One turn of this piece lowers and raises a toy puppy's body and slides its front legs forward. It sits on a steel hexagon shaft, 4 mm across flats. Datum: the shaft's axis, with z 0 at the bearing flange that it rests against and negative z outward.

A steel link with a 5.4 mm eye, 1.5 thick, runs at z -7.8 to -9.3; its centre must circle at 11.7 mm. It must stay on, and it passes over the shaft's end. A 7 mm clip on the shaft holds the crank at z -5.9, and the shaft ends at z -7.35.

The front legs' lever has a straight face at z -0.3 to -3.3. Its pivot is 20.2 mm away, and the face is 6.8 from that pivot. The face should rest 4 mm from the shaft's axis and be lifted to 11.9 mm, with the peak opposite the link.

Torque 0.45 N m; link force up to 160 N. Greased. 150,000 a year.

Arm, pin and cam in one moulding keep their timing without any setting. The load on the pin and the press fit on the shaft call for stiffness, so I use nylon with 30% glass.

The cam is a pear, 4 mm thick: a base circle of 4 mm radius and a nose of 3.5 mm radius that reaches 11.9 mm, almost opposite the pin. The arm lies beside it, 3.5 mm thick, and tapers from 5.3 mm radius at the shaft to 4 mm at the pin.

The pin is 5.2 mm across and only 2.1 mm long, so 160 N at its middle bends it with about 12 MPa. A pilot hole runs through it for a screw and washer that keep the link on, with 0.6 mm of end play.

The hexagon socket is 3.96 mm across flats and is pressed on. A recess 7.4 mm wide and 1.6 mm deep sinks the clip and the shaft's end, so the link can pass over them.

CAD program (build123d, mm):

```python
"""Crank. Crank arm with its pin, and the pear cam for the front legs."""

import math
from build123d import *

REARED, STANDING, LYING = 47, -13, -21  # pitch of the body's seam
SEAM = 20  # above the hip axis
SHOULDER = (63, SEAM)
DRAFT = 0.6
PILOT = 2
GAP = 0.3
HEX = 4
END_PLAY = 0.2
CASE_WALL = 1.8
PLATE = 2
MOTOR = (20.1, 15.1, 25)
CRANK_AT, HIP_ARM, HIP_ARM_AIM, OVER_REAR, OVER_LYING = (43, 17), 20, 100, 2, 2
BOXES = {  # the output gear is so wide, and stands so far clear of the cluster gears
    "wheel": dict(aim=110, left=-23.4, ears=[(3, 20), (220, 20), (290, 20)], stages=2, pinion=10, wide=4.3, clear=0.4),
    "posture": dict(aim=96, left=-15.9, ears=[(240, 20), (292, 20), (116, 30.8)], stages=3, pinion=8, wide=3.2, clear=1.5),
}
CAM_BASE = 4
CAM_NOSE = 3.5
CAM_REACH = 11.9
CAM_W = 4
CRANK_W = 3.5
LINK_W = 1.5
LEVER_HUB = 6.8
LINK_PIN = 5.2
SHAFT_CLIP = (3.2, 7, 0.6)


def polar(r, angle, centre=(0, 0)):
    return centre[0] + r * math.cos(math.radians(angle)), centre[1] + r * math.sin(math.radians(angle))


def aim(a, b):
    return math.degrees(math.atan2(b[1] - a[1], b[0] - a[0]))


def rod(at, z0, z1, d):
    return Solid.make_cylinder(d / 2, abs(z1 - z0), Plane((*at, min(z0, z1))))


def peg(at, z0, z1, d, draft=DRAFT):
    """A drafted boss or counterbore: d across at z0, growing toward z1."""
    return Solid.make_cone(d / 2, d / 2 + abs(z1 - z0) * math.tan(math.radians(draft)), abs(z1 - z0), Plane((*at, z0), x_dir=(1, 0, 0), z_dir=(0, 0, z1 - z0)))


def bore(at, mouth, bottom, d):
    """A deep hole that narrows from its mouth, so that its pin draws."""
    return peg(at, mouth, bottom, d, -DRAFT)


def polygon(points, z=0.0):
    return Face(Wire.make_polygon([(*p, z) for p in points]))


def prism(face, z0, z1):
    return Solid.extrude(Pos(0, 0, z0) * face, (0, 0, z1 - z0))


def wraps(circles):
    """Where a belt runs onto each circle, and how far round it."""
    if len(circles) == 1:
        return [(0, 360)]
    normals = [aim(a, b) - math.degrees(math.acos((a[2] - b[2]) / math.dist(a[:2], b[:2]))) for a, b in zip(circles, [*circles[1:], circles[0]])]
    return [(before, (after - before) % 360) for before, after in zip([normals[-1], *normals], normals)]


def hull(circles, grow=0.0):
    """The belt round circles (x, y, r), listed counterclockwise."""
    circles, edges = [(x, y, r + grow) for x, y, r in circles], []
    if len(circles) == 1:
        return Face(Wire([Edge.make_circle(circles[0][2], Plane(circles[0][:2]))]))
    for a, b, (start, wrap) in zip(circles, [*circles[1:], circles[0]], wraps(circles)):
        edges.append(Edge.make_three_point_arc(*(polar(a[2], start + wrap * k / 2, a) for k in range(3))))
        edges.append(Edge.make_line(polar(a[2], start + wrap, a), polar(b[2], start + wrap, b)))
    return Face(Wire(edges))


def hexagon(z0, z1, flats=HEX):
    return prism(polygon([polar(flats / math.sqrt(3), 60 * k) for k in range(6)]), z0, z1)


def socket(mouth, bottom, flats=HEX - 0.04):
    """A hexagon hole with a lead-in at its mouth; as usual, it is pressed on."""
    way = math.copysign(1, bottom - mouth)
    return hexagon(mouth, bottom, flats).fuse(peg((0, 0), mouth, mouth + way * 0.6, flats + 0.9, -42))


def meeting(a, ra, b, rb, hand=1):
    """The point ra from a and rb from b."""
    d = math.dist(a, b)
    return polar(ra, aim(a, b) + hand * math.degrees(math.acos((ra * ra + d * d - rb * rb) / (2 * ra * d))), a)


def hip_pin(pitch):
    return polar(HIP_ARM, HIP_ARM_AIM - pitch)


NEAR, FAR = (math.dist(CRANK_AT, hip_pin(pitch)) for pitch in (REARED + OVER_REAR, LYING - OVER_LYING))
CRANK_R, LINK_L = round((FAR - NEAR) / 2, 1), round((FAR + NEAR) / 2, 1)


def crank_aim(pitch):
    """Where the crank points at that pitch, on the way down."""
    return aim(CRANK_AT, meeting(CRANK_AT, CRANK_R, hip_pin(pitch), LINK_L))


def lever_normal(reach):
    """From the cam toward the lever's face, when the cam reaches so far."""
    return aim(CRANK_AT, SHOULDER) - math.degrees(math.acos((reach + LEVER_HUB) / math.dist(CRANK_AT, SHOULDER)))


CAM_AIM = lever_normal(CAM_BASE) + math.degrees(math.acos((CAM_BASE - CAM_NOSE) / (CAM_REACH - CAM_NOSE))) - crank_aim(STANDING) - 2  # from the arm: the lift starts as it stands
RIGHT_IN = PLATE + MOTOR[2] + END_PLAY
RIGHT_OUT = RIGHT_IN + CASE_WALL
CAM_Z = BOXES["posture"]["left"] - CASE_WALL - END_PLAY
LINK_SEAT = CAM_Z - CAM_W - CRANK_W
LINK_PIN_L = LINK_W + 2 * GAP
CLIP_SEATS = (LINK_SEAT + 1.6, RIGHT_OUT + END_PLAY)  # on the crank, and on the switch cam

face, seat = -CAM_W - CRANK_W, CLIP_SEATS[0] - CAM_Z
with BuildPart() as part:
    with BuildSketch(Plane.XY.offset(-CAM_W)):
        add(hull([(0, 0, 5.3), (CRANK_R, 0, 4)]))
    extrude(amount=-CRANK_W)
    with BuildSketch():
        add(hull([(0, 0, CAM_BASE), (*polar(CAM_REACH - CAM_NOSE, CAM_AIM), CAM_NOSE)]))
    extrude(amount=-CAM_W)
    add(rod((CRANK_R, 0), face - LINK_PIN_L, face, LINK_PIN))
    add([socket(seat, 1), rod((0, 0), face, seat, SHAFT_CLIP[1] + 0.4), bore((CRANK_R, 0), face - LINK_PIN_L, -CAM_W, PILOT + 0.05)], mode=Mode.SUBTRACT)

result = part.part
```
